A dark emblem marks the middle of a toy robot's white chest.

- Its seat in the ABS chest is a round recess, 13.2 mm across and about 1.6 mm deep at the centre. A 10 mm hole runs on through the 3 mm floor. The recess is open at the top: the chest's raised panel ends 4.7 mm above the centre, and beyond it the surface falls to 0.8 mm behind the seat.
- It should stand out clearly from the chest and look like a piece of equipment, not a flat plug.
- It is small enough to swallow, so it must stay in under a 70 N pull.
- No gap or raw edge may show around it.
- Quantity: 200,000 a year.

What matters is that a child can't pull it out. A hollow spigot, 9.9 mm across and 3 mm long, enters the 10 mm hole and leaves 0.05 mm all round for cement. Its straight part is 2.6 mm long and offers π × 9.9 × 2.6 = 81 mm², so 70 N means 0.9 MPa in shear. The shoulder around it adds more area.

The disc is 13 mm across. Its rim sits down in the recess, which hides both the joint and the mould's gate everywhere but at the top. From the rim a dome rises to 5.5 mm above the seat, and two small lugs, above and below the centre, break up the round form.

At the top the disc reaches 1.8 mm past the chest's raised panel. With the recess alone, a gap about 9 mm wide and up to 0.8 mm high would show under it there, which the brief forbids, and a fingernail could catch in it. A smaller disc is no cure, because the 10 mm hole itself runs 0.3 mm past the panel. So I ask the chest's designer for a round rim about the recess, 15.6 mm across outside and 1.6 mm high above the seat, with the seat filled level inside it. The rim just touches the raised band below the neck and should be joined to it there, so that no thin slit is left between them. The disc suits this rim: it has 0.1 mm of room all round, and its side is 2.2 mm high, so the rim covers the joint and the dome still stands clear. The model below holds only the disc, so this rim is not yet in it. Until the chest has it, the gap remains and the brief is not met, so the parts must not be made before.

ABS takes the same cement as the chest. It is injection moulded in black, so it needs no paint. The spigot is cored from behind, which leaves about 2 mm under the top of the dome and avoids a sink mark there.

The model, in CadQuery:

```python
"""Chest disc."""

import math
import cadquery as cq

GLUE = 0.1
DISC_D = 13
DISC_SPIGOT = 10


def crowned(radius, height, rise):
    """The arc of a spherical cap, from its edge to the axis."""
    half = math.atan(rise / radius)
    middle = radius / 2 / math.cos(half)
    return [(radius, height), (middle, height + rise - middle * math.tan(half / 2)), (0, height + rise)]


def make_chest_disc():
    r, spigot = DISC_D / 2, (DISC_SPIGOT - GLUE) / 2
    edge, middle, top = crowned(r - 0.1, 2.2, 3.3)
    disc = (
        cq.Workplane("XZ")
        .moveTo(*top)
        .threePointArc(middle, edge)
        .lineTo(r, 0)
        .lineTo(spigot, 0)
        .lineTo(spigot, -2.6)
        .lineTo(spigot - 0.4, -3)
        .lineTo(spigot - 1.4, -3)
        .lineTo(spigot - 1.5, 2)
        .lineTo(0, 3.4)
        .close()
        .revolve(360, (0, 0), (0, 1))
    )
    # a lug above and below
    lug = (
        cq.Workplane("XY", origin=(0, (3.7 + 6) / 2, 2.3))
        .placeSketch(cq.Sketch().rect(2 * 2.2, 6 - 3.7).vertices().fillet(0.8))
        .extrude(4.6 - 2.3, taper=1)
        .faces(">Z")
        .edges()
        .fillet(0.5)
    )
    return disc.union(lug).union(lug.mirror("XZ"))


result = make_chest_disc()
```
